- Joins a compass needle to its jewel bearing, and is what a lifter grips to park the needle.
- Datum: the needle's top face. The needle is 0.5 mm thick with a 4.6 mm hole.
- Jewel: 3 mm across, 1.5 thick, with a pit 0.8 mm deep from below. The pit's bottom must be 2.2 mm above the datum.
- The cover glass is 3.7 mm above. The hub needs 0.8 mm of lift before it touches, and must not come off the pivot.
- Pivot: a 1.5 mm stem with a conical tip; it thickens to 3 mm at 4 mm below the datum.
- The lifter's eye has a 3.8 mm hole, its top 2.3 mm below the datum at rest. It may come up slightly off centre, and clamps the hub to the glass with about 0.55 N.
- Non-magnetic and light. Yearly need: 1,500.

The joint to the needle decides the material. The neck is upset to a bead, so the hub is turned from C260, a ductile brass, instead of a leaded one that may crack.

The body is 7 mm across and 2.9 high, which leaves the 0.8 mm of lift under the glass. The jewel sits flush in a seat 3.05 mm wide and 1.5 deep, so its pit ends 2.9 − 1.5 + 0.8 = 2.2 mm up. The top edge is rounded by 1.2 mm, and a shallow groove runs round the side.

The 4.5 mm neck passes through the needle and spreads below it to a bead 5.2 mm wide and 0.6 high. Under that a cone narrows from 4.5 to 2.9 mm. It enters the 3.8 mm eye and centres the hub as it is lifted. The 2.5 mm bore leaves 0.5 mm round the stem. Fully lifted, the hub still has 3.3 mm of the pivot inside it, so it can't come off.

The part in CadQuery (millimetres):

```python
"""Hub. Stands on the needle's top face; its neck is upset to a bead under the needle."""

import cadquery as cq

NEEDLE_T = 0.5
HUB_D, HUB_H, HUB_ROUND, HUB_GROOVE_D, HUB_GROOVE_Z, HUB_GROOVE_W = 7, 2.9, 1.2, 6, 0.6, 0.5
HUB_NECK_D, HUB_BEAD_D, HUB_BEAD_H, HUB_BORE = 4.5, 5.2, 0.6, 2.5
HUB_CONE = 0.8  # centres the lifted hub in the lifter's eye
JEWEL_D = 3
JEWEL_T = 1.5
RUNNING = 0.05


def rod(d, z0, z1):
    """A cylinder between two heights."""
    return cq.Workplane("XY", origin=(0, 0, z0)).circle(d / 2).extrude(z1 - z0)


staked = True

bead_d = HUB_BEAD_D if staked else HUB_NECK_D
cone_z = -NEEDLE_T - HUB_BEAD_H * (HUB_BEAD_D**2 - HUB_BORE**2) / (bead_d**2 - HUB_BORE**2)

groove = (
    cq.Workplane("XY", origin=(0, 0, HUB_GROOVE_Z))
    .circle(HUB_D / 2)
    .circle(HUB_GROOVE_D / 2)
    .extrude(HUB_GROOVE_W)
)
cone = cq.Workplane(
    obj=cq.Solid.makeCone(
        HUB_NECK_D / 2 - HUB_CONE, HUB_NECK_D / 2, HUB_CONE, pnt=cq.Vector(0, 0, cone_z - HUB_CONE)
    )
)

hub = (
    rod(HUB_D, 0, HUB_H)
    .faces(">Z")
    .edges()
    .fillet(HUB_ROUND)
    .cut(groove)
    .union(rod(HUB_NECK_D, -NEEDLE_T, 0))
    .union(rod(bead_d, cone_z, -NEEDLE_T))
    .union(cone)
    .faces(">Z")
    .workplane(origin=(0, 0, HUB_H))
    .cboreHole(HUB_BORE, JEWEL_D + RUNNING, JEWEL_T)
)

result = hub
```
